This piece passes the drive from a car's axle to its wheel. There are four on each car, 12,000 a year.

Measure outward along the axle from the steering axis, in mm. The outer wheel bearing (5 x 8 x 2.5) ends at 10.3; its inner ring is 6 across outside, and the shaft assembly needs 0.2 of end float. The axle is Ø5. A loose Ø2 x 8 pin crosses it at 11.7. The wheel has a hexagonal socket 10.15 across flats and seats at 15.1, where an M4 nut pulls it inward.

Worst torque is 0.24 N m, at motor stall. The nut's clamping force must not reach the bearing. Students take wheels off often, and the pin should not get lost or work out sideways.

The nut's force needs a path that misses the bearing, and the cross pin offers one. The slot for the pin is 2.2 deep, so its floor lands on the pin just as the inner end stands 0.2 off the bearing. A collar of 6 diameter and 0.4 high faces the bearing, so when the float is used up it touches only the inner ring.

The slot is closed at both ends, 8.4 long for the 8 mm pin, and runs toward two corners of the hexagon, where there is most material. The pin is therefore trapped once the piece is on. With the wheel off, though, the fit alone would not keep the piece on: its bore is 0.15 over the axle and its slot 0.15 over the pin, so it would slide off and let the loose pin drop. An M2 x 2 set screw therefore holds it on the axle, at 12.6 through one of the two flats parallel to the slot. It goes in with thread lock while the piece is pushed inward against the pin, and ends about 0.5 under the flat, clear of the wheel's socket.

At 0.24 N m each pin end presses with about 36 N on some 2.8 mm², or 13 MPa, which even glass-filled nylon bears. The nut loads the slot far more. At a modest 0.5 N m beyond its own drag it pulls with about 625 N (friction factor 0.2), on 5.7 mm² of slot floor at most. That is 110 MPa, about all that moist glass-filled nylon stands: the pin would sink in, use up the 0.2 and let the force reach the bearing. So the piece is die-cast in zinc, which yields above 200 MPa, and not moulded in nylon. The round pin beds only about 0.01 into the flat floor, at zinc's hardness of some 80 HB, and leaves the rest of the 0.2. A two-plate die makes it, with the slot on the core; the set screw's hole lies across the draw, so it is drilled and tapped afterwards. The flats are 10 across, 0.15 under the socket.

CAD program (build123d, mm):

```python
"""Wheel hexagon, die-cast in zinc."""

import math
from build123d import *

DRAFT = 0.7
CUT = Mode.SUBTRACT
SLIP = 0.15
HEX_AF = 10
HEX_FROM = 10.5
HEX_TO = 15.1
HEX_PIN = 11.7
HEX_SET = 12.6


def polar(radius, degrees):
    return radius * math.cos(math.radians(degrees)), radius * math.sin(math.radians(degrees))


def outline(*corners):
    """A face through corners (x, y) or (x, y, radius)."""
    with BuildSketch() as sketch:
        Polygon(*[corner[:2] for corner in corners], align=None)
        for x, y, radius in (corner for corner in corners if len(corner) == 3):
            fillet(sketch.vertices().sort_by_distance((x, y, 0))[0], radius)
    return sketch.sketch.face()


def hexagon(across_flats, turn=0):
    return outline(*[polar(across_flats / math.sqrt(3), turn + 60 * k) for k in range(6)])


def prism(face, start, end, plane=Plane.XY, draft=DRAFT):
    """The face extruded along the plane's normal, narrowing from start to end."""
    height = abs(end - start)
    solid = Solid.extrude(face, (0, 0, height))
    if draft:
        solid = solid.draft(solid.faces().filter_by(lambda side: side.bounding_box().size.Z > height / 2), Plane.XY, draft)
    return plane.offset(start).location * (solid if end > start else solid.mirror(Plane.XY))


def slab(face, start, end, plane=Plane.XY, mode=Mode.ADD, draft=DRAFT):
    add(prism(face, start, end, plane, draft), mode=mode)


def plate(face, start, end, plane=Plane.XY, mode=Mode.ADD):
    slab(face, start, end, plane, mode, 0)


def block(x, y, z, mode=Mode.ADD):
    add(Solid.make_box(abs(x[1] - x[0]), abs(y[1] - y[0]), abs(z[1] - z[0]), Plane((min(x), min(y), min(z)))), mode=mode)


def round_bar(d, start, end, tip=None):
    way = Vector(end) - Vector(start)
    plane = Plane(start, z_dir=way)
    return Solid.make_cylinder(d / 2, way.length, plane) if tip is None else Solid.make_cone(d / 2, tip / 2, way.length, plane)


def rod(d, start, end, tip=None, mode=Mode.ADD):
    add(round_bar(d, start, end, tip), mode=mode)


def holes(d, points, z0, z1):
    add([round_bar(d, (x, y, z0), (x, y, z1)) for x, y in points], mode=CUT)


with BuildPart() as drive:
    plate(hexagon(HEX_AF), HEX_FROM + 0.4, HEX_TO)
    rod(6, (0, 0, HEX_FROM), (0, 0, HEX_FROM + 0.4))
    holes(5 + SLIP, [(0, 0)], HEX_FROM, HEX_TO)
    block((-4.2, 4.2), (-1 - SLIP / 2, 1 + SLIP / 2), (HEX_FROM, HEX_PIN + 1), CUT)
    rod(2, (0, 0, HEX_SET), (0, HEX_AF / 2 + 1, HEX_SET), mode=CUT)  # M2, for the set screw that holds it on the axle

result = drive.part
```
